A typing figure needs her right hand, which a moving wire lifts and lets fall 3.3 times a second. The sleeve ends in a cuff whose end wall has an oval hole of 7.7 × 5.7 mm, turned 24° with its end toward the body up. Each half of the cuff brings one 0.3 mm sheet to this wall, the outer one on the side away from the body. They lap by 0.8 mm at the middle, and are 0.63 mm thick in all there. The cuff is in halves and closes round the wrist. From the hole's centre, its inside reaches 6.8 mm away from the body and 4.4 mm toward it, and is at least 11.3 mm high. The wire is 1.5 mm thick. It crosses under the hand from the arm's middle plane to 9.5 mm toward the body, rising 25° that way. At rest it is 22 mm ahead of the cuff. At the top of its stroke it is 25.3 mm ahead at the middle plane, and 27.6 mm at its end. People may pull the hand with 10 N. Make 50,000 a year for dry rooms.

The hand strikes a wire all day and gets pulled, so it is moulded in a soft thermoplastic elastomer. That quiets the blows, and the fingers bend rather than break.

The closing cuff makes a fastener needless. A groove 0.85 mm wide takes both sheets, where they lap, with about 0.1 mm on either side. Elsewhere it holds only one, so the hand can swing about 5° toward the body. Its oval neck of 7.6 × 5.6 mm fits the hole and can't turn in it. Behind the wall a round flange, 10 mm across and 2.5 mm thick, holds against pulling. It is set 1 mm away from the body, because the cuff is deeper there. On the other side it overlaps the hole by only about 0.15 mm, so the pull-out force needs a test.

The longest finger ends 30 mm from the cuff, 3.5 mm beyond the wire's farthest place under it. It is also the thickest of those over the wire, and takes the lift. The finger beside the thumb ends at 28 mm, only about 0.5 mm beyond the wire. The fingers drift toward the thumb, so that three of them lie over the hook. The hand curves upward by 4.3 mm, which gives a typist's pose. The gate is on the wrist, where the cuff hides it.

The model, in build123d:

```python
"""Right hand. y = 0 is the outer face of the cuff, the fingers point to -y, and the body is on +x.

It is drawn level; in the cuff it is turned 24 degrees about y, thumb side up.
"""

import math
from functools import cache
from build123d import *

WRIST_W = 7.6
WRIST_H = 5.6
WRIST_NECK, WRIST_FLANGE, WRIST_FLANGE_T, WRIST_FLANGE_X = 0.75, 10, 2.5, 1  # it fills the cuff behind its wall
PALM = [(0.8, 0, 4.2, 3.2), (3.5, 0.3, 5, 3.4), (7, 1.1, 6.6, 3.4), (10.5, 2, 7.8, 3.1), (14, 2.8, 8.2, 2.6), (17, 3.3, 7.7, 1.9), (18.6, 3.6, 6.4, 0.9)]
FINGERS = [((14, 8.3), (28, 10.4), 1.7), ((14, 4.6), (30, 6.4), 2.1), ((14, 0.9), (28, 2.2), 1.7), ((13, -2.7), (23.5, -2.6), 1.6), ((6.5, 4.4), (17, 13.6), 2.1)]
HAND_RISE = [(-3, 0), (1, 0), (6, 1), (12, 2.7), (18, 3.9), (24, 4.3), (31, 4.3)]
X = Vector(1, 0, 0)
Y = Vector(0, 1, 0)


def blend(rows, at):
    """The row at a value of the first column, on smooth curves that don't overshoot."""
    k = max(0, min(len(rows) - 2, sum(row[0] <= at for row in rows) - 1))
    step = rows[k + 1][0] - rows[k][0]
    t = (at - rows[k][0]) / step

    def slope(j, column):
        p, q = ((rows[n + 1][column] - rows[n][column]) / (rows[n + 1][0] - rows[n][0]) for n in (max(j - 1, 0), min(j, len(rows) - 2)))
        return 2 * p * q / (p + q) if p * q > 0 else 0

    return [(1 + 2 * t) * (1 - t) ** 2 * rows[k][c] + t * (1 - t) ** 2 * step * slope(k, c) + t * t * (3 - 2 * t) * rows[k + 1][c] + t * t * (t - 1) * step * slope(k + 1, c)
            for c in range(1, len(rows[0]))]


def oval(angle, half, depth, full):
    """Distance from the middle to a full oval, at an angle from its depth axis."""
    a = math.radians(angle)
    return (abs(math.sin(a) / half) ** full + abs(math.cos(a) / depth) ** full) ** (-1 / full)


def ring(points, panels=1):
    """A smooth closed curve through points, in so many panels."""
    if panels == 1:
        return Wire([Edge.make_spline(points, periodic=True, parameters=list(range(len(points) + 1)))])
    count, step = len(points), len(points) // panels
    way = lambda k: (points[(k + 1) % count] - points[k - 1]) / 2
    return Wire([Edge.make_spline([points[n % count] for n in range(k, k + step + 1)], [way(k), way((k + step) % count)], parameters=list(range(step + 1)), scale=False) for k in range(0, count, step)])


def lofted(rings, panels=1):
    return Solid.make_loft([ring(points, panels) for points in rings])


def hand_section(along, thumbward, half, thick, full=2.0):
    lift = blend(HAND_RISE, along)[0]
    return [Vector(-thumbward + r * math.sin(math.radians(a)), -along, lift + r * math.cos(math.radians(a))) for a in range(15, 375, 30) for r in [oval(a, half, thick, full)]]


@cache
def make_left_hand():
    """From the cuff along -y; the cuff's wall lies in a groove of the wrist."""
    with BuildPart() as hand:
        add(lofted([hand_section(*row, 2.4) for row in PALM]))
        for (a0, u0), (a1, u1), radius in FINGERS:
            stations = ((0, 0.8), (0.2, 1), (0.4, 1), (0.6, 0.95), (0.78, 0.88), (0.9, 0.78), (0.97, 0.55), (1, 0.25))
            wide = math.hypot(1, (u1 - u0) / (a1 - a0))
            add(lofted([hand_section(a0 + (a1 - a0) * f, u0 + (u1 - u0) * f, radius * size * wide * 0.93, radius * size) for f, size in stations]))
        for start, end, grow in ((-1.2, -0.1, 0.8), (-0.1, WRIST_NECK, 0)):
            with BuildSketch(Plane((0, start, 0), x_dir=X, z_dir=Y)):
                Ellipse(WRIST_W / 2 + grow, WRIST_H / 2 + grow)
            extrude(amount=end - start)
        with BuildSketch(Plane((WRIST_FLANGE_X, WRIST_NECK, 0), x_dir=X, z_dir=Y)):
            Circle(WRIST_FLANGE / 2)
        extrude(amount=WRIST_FLANGE_T)
    return hand.part


result = mirror(make_left_hand(), Plane.YZ)
```
